The swinging head of a tilting rotary table needs a body, 600 a year, that carries a 150 mm platter in coolant, takes 1,500 N of thrust 60 mm off centre, and fits between lugs 175 mm apart with a 9.5 mm ring each side. Below the platter's seat lie a 6006 bearing from 5 mm, a worm wheel (92 mm outside, 68 mm bore) down to 28 mm with screw heads to 33 mm, a 51106 thrust bearing from 24.5 mm with its nut, and, 55 mm from the spindle and 24 mm down, a 30 mm sleeve for the worm. The tilt axis lies 32 mm to the other side and 30 mm down, with 20 mm pivots and M10 screws pulling 20 kN; upright, the base's floor is 50 mm below it, and two rim clamps stand on 3 mm heels 90.5 mm out, with M6 screws at 83 mm.

Gear room, bearing hub and pivot seats come in one sand casting of iron; at 600 a year the pattern pays. The gear room opens towards the platter and has 1.5° of draft, so the pattern draws and the platter then closes it.

The ring seat reaches out to 75 mm radius. Thrust at 60 mm falls inside that edge and can't tip the platter.

The hub is 62 mm across at its top and stands inside the wheel's 68 mm bore. Wheel and bearings therefore share the same height instead of being stacked.

The body is 46 mm thick beside the seat, with the sleeve's bore at mid-thickness, which leaves 8 mm of iron on each side.

The lower end stops 45 mm from the tilt axis, and its back corner swings on √(45² + 17²) = 48 mm, clear of the base. Each pivot sits 12 mm deep, with a cross hole for a pin and the M10 thread behind it. Grooves 3.2 mm wide keep the clamp heels from turning.

The part in build123d (millimetres):

```python
"""Housing."""

from math import dist, hypot, radians, tan
from build123d import *

TIGHT = 0.02  # light press fits, and the play of seats that locate
BASE_T = 20
PIVOT_H = 65
PLATTER_D = 150
HOUSING_W, FACE_Z, BACK_Z, HOUSING_TOP, CORNER, CORNER_R = 156, -1, -47, 104, 20, 1.5
PIVOT_AT = (-32, -30)  # y and z of the tilt axis
HOUSING_END = PIVOT_AT[0] - (PIVOT_H - BASE_T)  # level with the base's top when upright
BOSS_D, BOSS_X = 45, 90
CAVITY_D, CAVITY_Z, HUB_D, HUB_Z, DRAFT, CAST_R = 100, -36, 62, -5, 1.5, 3
WORM_ROOM_W, WORM_ROOM_Y, WORM_ROOM_R, SLEEVE_BORE_X = 52, 70.5, 18, 17
BEARING_D = 55
BEARING_W = 13
BEARING_RELIEF = 48
THRUST_Z = -24.5  # seat of the thrust bearing 51106
NUT_ROOM = 50
WEB_BORE = 33
CLAMP_R = 83
CLAMP_OUT = 92
CLAMP_ANGLES = (135, -45)
CLAMP_HEEL = 3
HEEL_R, HEEL_GROOVE = CLAMP_OUT - CLAMP_HEEL / 2, CLAMP_HEEL + 0.2  # the heel stands in a groove across the pad, so that the clamp can't turn
PAD_W, PAD_OUT, PAD_BLEND, CLAMP_TAP = 28, 94, 8, 14
INDEX_L = 12
INDEX_GAP = 0.5
POINTER_ANGLE = 54
RIVET_GAP = 8
RIVET_DEEP = 5
OILER_D, OILER_X, LOCK_X = 6, 64, 74
OILER_DEEP, OIL_WAY = 6.5, 3
OIL_GROOVE_D, OIL_GROOVE_DEEP, SEAT_OILER_Z = 124, 1, -10  # a second oiler feeds this groove in the ring seat
MODULE = 1
TEETH = 90
WORM_PD = 20
THROW = 3  # of the eccentric sleeve
WORM_Y, SLEEVE_Z = (TEETH * MODULE + WORM_PD) / 2, (FACE_Z + BACK_Z) / 2
WORM_Z = SLEEVE_Z + THROW
SLEEVE_D = 30
NOTCH_X = 50
STOP_OFFSET = 8
PIVOT_TAP = 30
PIVOT_DRILL = 32.5
PIVOT_SEAT = 20
PIVOT_DEEP = 12
PIN_D = 5
DOWEL_HOLE = 3.99
DOWEL_R = 17
DOWEL_DEEP = 8
PIN_X = (HOUSING_W - PIVOT_DEEP) / 2
UP = (Align.CENTER, Align.CENTER, Align.MIN)
DOWN = (Align.CENTER, Align.CENTER, Align.MAX)


def chamfered(corners):
    """Corners (r, z) or (r, z, chamfer) as plain points."""
    points = []
    for n, (r, z, *size) in enumerate(corners):
        for other in (corners[n - 1], corners[(n + 1) % len(corners)]) if size else ():
            share = size[0] / dist((r, z), other[:2])
            points.append((r + (other[0] - r) * share, z + (other[1] - z) * share))
        if not size:
            points.append((r, z))
    return points


def turned(corners):
    with BuildPart() as body:
        with BuildSketch(Plane.XZ):
            Polygon(*chamfered(corners), align=None)
        revolve(axis=Axis.Z)
    return body.part


def drilled(d, depth, core=None, core_depth=None):
    """A blind hole down from z = 0; a tapped one goes on at its core size. It ends in the drill's point."""
    core, core_depth = core or d, core_depth or depth
    steps = [(d / 2, -depth), (core / 2, -depth)] if core != d else []
    return turned([(0, 0), (d / 2, 0), *steps, (core / 2, -core_depth), (0, -core_depth - core / 2 / tan(radians(70)))])


def vee_ring(d, z, deep):
    return turned([(d / 2, z - deep), (d / 2 + deep, z), (d / 2 - deep, z)])


POINTER_PLACE = Rot(0, 0, POINTER_ANGLE) * Location((PLATTER_D / 2 + INDEX_GAP + INDEX_L / 2, 0, FACE_Z), (0, 0, 180))
RIVETS = [Pos(-1.5, side * RIVET_GAP / 2) for side in (-1, 1)]
HOUSING_OUTLINE = [(HOUSING_W / 2, HOUSING_TOP), (-HOUSING_W / 2, HOUSING_TOP), (-HOUSING_W / 2, HOUSING_END + CORNER),
                   (CORNER - HOUSING_W / 2, HOUSING_END), (HOUSING_W / 2 - CORNER, HOUSING_END), (HOUSING_W / 2, HOUSING_END + CORNER)]
BEARING_SEAT, BEARING_Z = BEARING_D - TIGHT, HUB_Z - BEARING_W
SPINDLE_BORE = [(0, 0), (BEARING_SEAT / 2, 0), (BEARING_SEAT / 2, BEARING_Z), (BEARING_RELIEF / 2, BEARING_Z), (BEARING_RELIEF / 2, BEARING_Z - 0.5),
                (WEB_BORE / 2, BEARING_Z - 0.5), (WEB_BORE / 2, THRUST_Z), (NUT_ROOM / 2, THRUST_Z), (NUT_ROOM / 2, BACK_Z + 2), (NUT_ROOM / 2 + 0.7, BACK_Z), (0, BACK_Z)]
OILERS = [Location((OILER_X, WORM_Y, FACE_Z)), Location((HOUSING_W / 2, 0, SEAT_OILER_Z), (0, 90, 0))]
OIL_WAY_L = (HOUSING_W - OIL_GROOVE_D) / 2 + 2
NIPPLE_PLACE = Location((0, WORM_Y, BACK_Z), (180, 0, 0))  # greases the worm from the back


def gear_cavity(stock=0):
    """The cast room for wheel and worm round the hub, with the stock on the hub's top."""
    hub = HUB_Z + stock - CAVITY_Z
    with BuildPart(mode=Mode.PRIVATE) as cavity:
        with BuildSketch(Plane.XY.offset(CAVITY_Z)) as floor:
            Circle(CAVITY_D / 2)
            RectangleRounded(WORM_ROOM_W, WORM_ROOM_Y, WORM_ROOM_R, align=(Align.CENTER, Align.MIN))
            fillet(floor.vertices().filter_by(lambda corner: abs(corner.X) > WORM_ROOM_W / 2 - 1 and corner.Y < CAVITY_D / 2), 2 * CAST_R)
        extrude(amount=5 - CAVITY_Z, taper=-DRAFT)
        with Locations((0, 0, CAVITY_Z)):
            Cone(HUB_D / 2 + hub * tan(radians(DRAFT)), HUB_D / 2, hub, align=UP, mode=Mode.SUBTRACT)
        fillet(cavity.faces().sort_by(Axis.Z)[0].edges(), CAST_R)
    return cavity.part


def seat_outline():
    """The ring seat with its two clamp pads."""
    with BuildSketch(mode=Mode.PRIVATE) as seat:
        Circle(PLATTER_D / 2)
        Rectangle(2 * PAD_OUT, PAD_W, rotation=CLAMP_ANGLES[0])
        fillet(seat.vertices().filter_by(lambda corner: hypot(corner.X, corner.Y) < CLAMP_R and corner.X * corner.Y < -1), PAD_BLEND)
        fillet(seat.vertices().filter_by(lambda corner: hypot(corner.X, corner.Y) > PAD_OUT), CORNER_R)
    return seat.sketch


def housing_outline():
    with BuildSketch(mode=Mode.PRIVATE) as outline:
        Polygon(*HOUSING_OUTLINE, align=None)
        fillet(outline.vertices(), CORNER_R)
    return outline.sketch


with BuildPart() as housing:
    with BuildSketch(Plane.XY.offset(BACK_Z)):
        add(housing_outline())
    extrude(amount=FACE_Z - BACK_Z)
    with BuildSketch(Plane.XY.offset(FACE_Z)):
        add(seat_outline())
    extrude(amount=-FACE_Z)
    with Locations(Location((HOUSING_W / 2, WORM_Y, SLEEVE_Z), (0, 90, 0))):
        Cylinder(BOSS_D / 2, BOSS_X - HOUSING_W / 2, align=UP)
    add(gear_cavity(), mode=Mode.SUBTRACT)
    add(turned(SPINDLE_BORE), mode=Mode.SUBTRACT)
    with Locations(Location((BOSS_X, WORM_Y, SLEEVE_Z), (0, 90, 0))):
        Hole(SLEEVE_D / 2, BOSS_X - SLEEVE_BORE_X)
    with Locations(*[Location((side * HOUSING_W / 2, *PIVOT_AT), (0, side * 90, 0)) for side in (-1, 1)]):
        Hole(PIVOT_SEAT / 2, PIVOT_DEEP)
        add(drilled(10, PIVOT_TAP, 8.5, PIVOT_DRILL), mode=Mode.SUBTRACT)  # M10
    with Locations(*[(side * PIN_X, *PIVOT_AT) for side in (-1, 1)]):
        Cylinder(PIN_D / 2, PIVOT_AT[1] - BACK_Z, align=DOWN, mode=Mode.SUBTRACT)
    with Locations(Location((-HOUSING_W / 2, PIVOT_AT[0] + DOWEL_R, PIVOT_AT[1]), (0, -90, 0))):
        add(drilled(DOWEL_HOLE, DOWEL_DEEP), mode=Mode.SUBTRACT)
    with PolarLocations(CLAMP_R, 2, CLAMP_ANGLES[0]):
        CounterBoreHole(5 / 2, 6 / 2, CLAMP_TAP)  # M6, drilled through
    with PolarLocations(HEEL_R, 2, CLAMP_ANGLES[0]):
        Box(HEEL_GROOVE, PAD_W + 2, -FACE_Z, align=DOWN, mode=Mode.SUBTRACT)
    with Locations(*[POINTER_PLACE * rivet for rivet in RIVETS]):
        add(drilled(2, RIVET_DEEP), mode=Mode.SUBTRACT)
    with Locations(*OILERS):
        add(drilled(OILER_D, OILER_DEEP, OIL_WAY, OIL_WAY_L), mode=Mode.SUBTRACT)
    add(vee_ring(OIL_GROOVE_D, 0, OIL_GROOVE_DEEP), mode=Mode.SUBTRACT)
    with Locations((OIL_GROOVE_D / 2, 0)):
        add(drilled(OIL_WAY - 0.5, -SEAT_OILER_Z), mode=Mode.SUBTRACT)
    with Locations(NIPPLE_PLACE):
        Hole(6 / 2, WORM_Z - BACK_Z)  # M6
    with Locations((LOCK_X, WORM_Y, SLEEVE_Z)):
        Cylinder(6 / 2, -SLEEVE_Z, align=UP, mode=Mode.SUBTRACT)  # M6
    with Locations((NOTCH_X, WORM_Y - STOP_OFFSET, SLEEVE_Z - 3)):
        Cylinder(6 / 2, SLEEVE_Z - BACK_Z, align=DOWN, mode=Mode.SUBTRACT)  # M6

result = housing.part
```
